Each side of a tracked garden robot needs a cover over the wheels inside its track, so 6,000 are made a year. With x from the robot's rear, y from its middle and z from the ground, four stand-offs with M4 threads end at y 276, at x 205 and 456, z 81 and 151; the track's outer edge is at y 281, and its lugs reach y 273 and leave z 42 to 185 free between the upper and the lower run. The front sprocket turns about x 512, z 114, with its face at y 257 and lug tips at a radius of 71 mm; the cover meets mud, stones and kicks of about 100 N.

Only 5 mm lies between the stand-offs and the track's edge, and a screw head has to fit in it too. A flat 2 mm steel plate leaves 3 mm for the 2.2 mm heads, so nothing sticks out past the track. It is laser-cut and painted, with four 4.5 mm holes and no bends.

The outline is 475 x 104 mm with nearly half-round ends. It stays at least 17 mm from the lugs of both runs and ends 56 mm from the sprocket's axis, inside the lug tips there.

Its front end overhangs the last screws by 112 mm. A kick of 100 N on the tip makes 11.2 N m; across 104 mm less two holes that is about 177 MPa, below the 235 MPa yield. The tip gives way by some 10 mm, since the plate also bends between its screws, and the sprocket's face is 19 mm behind it.

The part in build123d (millimetres):

```python
"""Side plate, drawn flat: X and Y here are the robot's x and z, and Z runs through the thickness."""

from math import acos, radians, sin, tan
from build123d import *

CLEAR = {3: 3.4, 4: 4.5, 5: 5.5, 6: 6.6, 8: 9}  # clearance holes


def oblong(u0, u1, v0, v1, radius=0):
    return [(u0, v0, radius), (u1, v0, radius), (u1, v1, radius), (u0, v1, radius)]


def inset(corners, by):
    """The outline of (u, v, radius) corners moved inward, by one distance or by one for each side."""
    n = len(corners)
    by = by if isinstance(by, (list, tuple)) else [by] * n
    turn = 1 if sum(a[0] * b[1] - b[0] * a[1] for a, b in zip(corners, [*corners[1:], corners[0]])) > 0 else -1
    moved = []
    for k, p in enumerate(corners):
        here = Vector(*p[:2])
        a, b = (here - Vector(*corners[k - 1][:2])).normalized(), (Vector(*corners[(k + 1) % n][:2]) - here).normalized()
        bend = a.cross(b).Z * turn
        shift = (b * by[k - 1] - a * by[k]) / bend if abs(bend) > 1e-6 else Vector(-a.Y, a.X) * turn * by[k]
        radius = p[2] if len(p) > 2 else 0
        moved.append((here.X + shift.X, here.Y + shift.Y, radius and max(radius - min(by[k - 1], by[k], key=abs) * (1 if bend > 0 else -1), 0.5)))
    return moved


def ring(corners, height=0, plane=Plane.XY):
    """The edges of a closed outline through (u, v, radius) corners, at a height over the plane that may depend on u and v."""
    spots = [plane.from_local_coords((p[0], p[1], height(*p[:2]) if callable(height) else height)) for p in corners]
    turns = []
    for k, (p, here) in enumerate(zip(corners, spots)):
        if len(p) < 3 or not p[2]:
            turns.append((here, None, here))
            continue
        a, b = (spots[k - 1] - here).normalized(), (spots[(k + 1) % len(spots)] - here).normalized()
        half = acos(a.dot(b)) / 2
        turns.append((here + a * p[2] / tan(half), here + (a + b).normalized() * p[2] * (1 / sin(half) - 1), here + b * p[2] / tan(half)))
    edges = []
    for (start, middle, end), after in zip(turns, [*turns[1:], turns[0]]):
        if middle is not None:
            edges.append(Edge.make_three_point_arc(start, middle, end))
        if (after[0] - end).length > 1e-4:
            edges.append(Edge.make_line(end, after[0]))
    return edges


def prism(corners, plane, depth, draft=0):
    """An outline extruded from a plane; with draft it narrows on its way."""
    if not draft:
        return Solid.extrude(Face(Wire(ring(corners, 0, plane))), plane.z_dir * depth)
    return stack([ring(corners, 0, plane), ring(inset(corners, abs(depth) * tan(radians(draft))), depth, plane)])


def stack(rings, blends=None):
    """A ruled loft through rings; blends gives the radius with which the crease at a ring is rounded."""
    faces = [Face(Wire(rings[0])), Face(Wire(rings[-1]))]
    for lower, upper in zip(rings, rings[1:]):
        for a, b in zip(lower, upper, strict=True):
            p, q, r, s = a @ 0, a @ 1, b @ 1, b @ 0
            flat = a.geom_type == GeomType.LINE and abs((q - p).cross(s - p).normalized().dot(r - p)) < 1e-7
            faces.append(Face(Wire.make_polygon([p, q, r, s])) if flat else Face.make_surface_from_curves(a, b))
    solid = Solid(Shell(faces))
    for k, radius in (blends or {}).items():
        solid = solid.fillet(radius, [e for e in solid.edges() if Wire(rings[k]).distance_to(e @ 0.5) < 0.01])
    return solid


SIDE_PLATE = oblong(93, 568, 64, 168, 51.9)
SIDE_PLATE_T = 2
SIDE_PLATE_SCREWS = [(x, z) for x in (205, 456) for z in (81, 151)]

with BuildPart() as plate:
    add(prism(SIDE_PLATE, Plane.XY, SIDE_PLATE_T))
    with Locations(*SIDE_PLATE_SCREWS):
        Hole(CLEAR[4] / 2)

result = plate.part
```
